- The body of a small pressure cell: it holds 11 mL of solid sample while solvent flows through from end to end.
- 207 bar inside, up to 200 °C, all common solvents. Emptied and refilled by hand every day.
- Both ends are alike. Each takes a ring with an M25 × 1 internal thread, which holds the cap.
- Against each end lies a flat PEEK seal, 26 mm outside, 17.5 mm bore, 2.5 mm thick. The cap's land behind it reaches from 19.2 to 20.8 mm diameter. A frit of 19.1 mm lies behind the seal.
- A clamp presses the caps together with 9.8 to 10.2 kN; the threads need only hold them by hand.
- The tube is pressed sideways into a heated half-round cradle of 25.45 mm diameter.
- 200 a year.

The bore follows the frit: 19.1 mm, so that solvent enters over most of the section; only the seal's inner edge covers a narrow ring. At 2.87 cm² a 40 mm length holds 11.5 mL. The outside is 25.4 mm, a close fit in the cradle, since heat has to cross there.

It is turned from 316 stainless for the solvents. The thinnest full wall is in the undercut behind each thread, 23.4 mm over 19.1 mm, where 207 bar gives 103 MPa of hoop stress.

Each end is chamfered down to a land of 20.8 mm, like the cap's. A narrow land keeps the lifting force at 20.7 × 340 = 7.0 kN, so the clamp leaves at least 2.8 kN on 53 mm², about 52 MPa, to seal.

The price is the moment before pressure builds: the tube's land may then carry all 10.2 kN, or 191 MPa, and the cap's slightly smaller one 203 MPa. That has to be tested hot. The threads reach 8 mm from each end, enough for closing by hand.

The part in CadQuery (millimetres):

```python
"""Cell tube."""

import cadquery as cq

TUBE_L = 40
TUBE_D = 25.4
TUBE_BORE = 19.1
CELL_THREAD = 25
SEAL_LAND = 20.8

end, r, thread = TUBE_L / 2, TUBE_D / 2, CELL_THREAD / 2
half = [
    (TUBE_BORE / 2, end),
    (SEAL_LAND / 2, end),
    (thread, end - thread + SEAL_LAND / 2),
    (thread, end - 8),
    (thread - 0.8, end - 8),
    (thread - 0.8, end - 10),
    (r, end - 10),
]

result = (
    cq.Workplane("XZ")
    .polyline([*half, *[(x, -z) for x, z in reversed(half)]])
    .close()
    .revolve(360, (0, 0, 0), (0, 1, 0))
)
```
